Please design a holder for an inductive switch that watches the edge of a steel disc on an indexing drive. Two are used in each machine, 24 a year: one sees the drive at rest, the other sees an overload clutch trip.

Take the machine table's top as the height datum and the disc's edge as the distance datum. The disc's axis is horizontal, 57 mm up, and the switch points straight at it. The switch has an M12 × 1 thread that runs 31 mm from its 17 mm hexagon to the sensing face. That face must stand 2 mm from the disc; the switch senses to 4 mm. The table offers two M5 threads, 20 mm apart, on a line 57 mm from the disc's edge. The switch weighs 25 g, and only its lead pulls on it.

A folded angle does this job: one leg on the table, the other holding the switch. It is laser-cut from 6 mm S235, folded and tapped. The thickness is set by the thread, since 6 mm gives the M12 × 1 switch six full turns without a welded nut.

The upright's front face stands 27 mm from the disc. The switch's hexagon seats on the back face, 33 mm away, so its 31 mm thread ends 2 mm short of the disc. The gap follows from the seat and needs no setting.

The foot points away from the disc, which leaves the turning edge clear. It is 42 mm long and 40 mm wide, with two 5.5 mm holes 30 mm behind the front face. Their play shifts the gap by only 0.25 mm. The upright is 72 mm high, leaving 9 mm of metal above the thread.

The part in build123d (millimetres):

```python
"""Dwell sensor bracket."""

from functools import cache
from build123d import *

def on(side, level, points):
    """Places on the face that looks toward side ("+z", "-y", ...) at that level; a point gives the other two coordinates."""
    k = "xyz".index(side[1])
    normal = [(1 if side[0] == "+" else -1) * (i == k) for i in range(3)]
    return [Location(Plane(origin=(*p[:k], level, *p[k:]), z_dir=normal)) for p in points]


def grid(first, second):
    return [(a, b) for a in first for b in second]


def both(half, middle=0):
    return (middle - half, middle + half)


CLEAR = {3: 3.4, 4: 4.5, 5: 5.5, 6: 6.6, 8: 9, 10: 11}
CAM_Z = 57
SENSOR_BRACKET, SENSOR_BRACKET_SCREWS = (42, 40, 6), grid(both(10), [30])
HIGH = (Align.CENTER, Align.CENTER, Align.MAX)
CUT = Mode.SUBTRACT


def holes(spots, d, depth):
    with Locations(*spots):
        Cylinder(d / 2, depth, align=HIGH, mode=CUT)


def clear_holes(spots, m, depth):
    holes(spots, CLEAR[m], depth)


def bent_strip(points, t):
    """The section of a sheet of thickness t along a middle line, bent to an inside radius of t."""
    with BuildSketch(mode=Mode.PRIVATE) as sketch:
        with BuildLine():
            FilletPolyline(*points, radius=1.5 * t)
        trace(line_width=t)
    return sketch.sketch


def angle_bracket(upright, foot, width, t):
    """An upright along z and a foot along +y, with their outer faces on y = 0 and z = 0."""
    extrude(Plane.YZ * bent_strip([(t / 2, upright), (t / 2, t / 2), (foot, t / 2)], t), width / 2, both=True)


def sensor_bracket(height, d):
    foot, width, t = SENSOR_BRACKET
    angle_bracket(height + d / 2 + 9, foot, width, t)
    holes(on("-y", 0, [(0, height)]), d, t)
    clear_holes(on("+z", t, SENSOR_BRACKET_SCREWS), 5, t)


@cache
def make_dwell_sensor_bracket():
    with BuildPart() as bracket:
        sensor_bracket(CAM_Z, 12)
    return bracket.part


result = make_dwell_sensor_bracket()
```
